- Job: turn the depth-stop screw of a pillar drill by hand, and hold that screw down in its collar.
- Heights count downward from the underside of the collar, which is clamped to the quill.
- Screw end: 9.95 mm diameter, reaching down to 18 mm, with a 4 mm cross hole at 7 mm for a spring pin 24 mm long. The screw must turn freely.
- When the stop lands, the quill pushes on and the screw tries to rise through the collar. The knob must prevent this. Force: 200 N on a feed handle × 190 mm / 18.75 mm = 2 kN. Power feed has let go by then.
- Room: 26 mm round the screw's axis, because of the quill's nose cap, and 41 mm down to the spindle nose.
- Wet, oily fingers; chips and coolant.
- Quantity: 300 a year.

This knob is also a thrust collar, so I make it of steel. It is round apart from its flutes, and free-cutting bar turns quickly; blackening finishes it.

The upper part is a 24 mm hub that runs 0.1 mm below the collar. At 2 kN its chamfered end face presses with 2,000 N / 337 mm² = 6 MPa. The pin bears on 7 mm of wall at each side: 2,000 N / (2 × 7 × 4 mm²) = 36 MPa. The hub is as wide as the pin is long, so no pin end stands out to catch fingers.

The grip is a 36 mm rim, 7 mm high, with 30 shallow flutes for wet hands. It sits at the bottom, 13 mm below the collar. There it leaves the pin hole open from the side, and fingers have room under the collar. The knob is 20 mm long and covers the screw's end by 2 mm.

CAD program (FreeCAD, mm):

```python
"""Depth knob."""

import math

import FreeCAD as App
import Part
from FreeCAD import Vector

RIGHT = Vector(1, 0, 0)
UP = Vector(0, 0, 1)

CROSS_PIN = 4
DEPTH_JOURNAL = 10
DEPTH_KNOB_D = 36
DEPTH_KNOB_H = 20
KNOB_PIN, KNOB_RIM = Vector(0, 0, -7), -13


def disc(d, z0, z1):
    return Part.makeCylinder(d / 2, z1 - z0, Vector(0, 0, z0))


def fluted(d, count, flute, z0, z1):
    flutes = []
    for i in range(count):
        angle = 2 * math.pi * i / count
        r = d / 2 + flute / 4
        base = Vector(r * math.cos(angle), r * math.sin(angle), z0 - 1)
        flutes.append(Part.makeCylinder(flute / 2, z1 - z0 + 2, base, UP))
    return disc(d, z0, z1).cut(flutes)


neck = disc(24, KNOB_RIM - 1, -0.1)
neck = neck.makeChamfer(0.5, [e for e in neck.Edges if e.CenterOfMass.z > -0.2])

part = neck.fuse(fluted(DEPTH_KNOB_D, 30, 2.6, -DEPTH_KNOB_H, KNOB_RIM)).removeSplitter()
part = part.cut(disc(DEPTH_JOURNAL, -DEPTH_KNOB_H - 1, 1))
part = part.cut(Part.makeCylinder(CROSS_PIN / 2, 28, KNOB_PIN - RIGHT * 14, RIGHT))

result = part.removeSplitter()
Part.show(result)
```
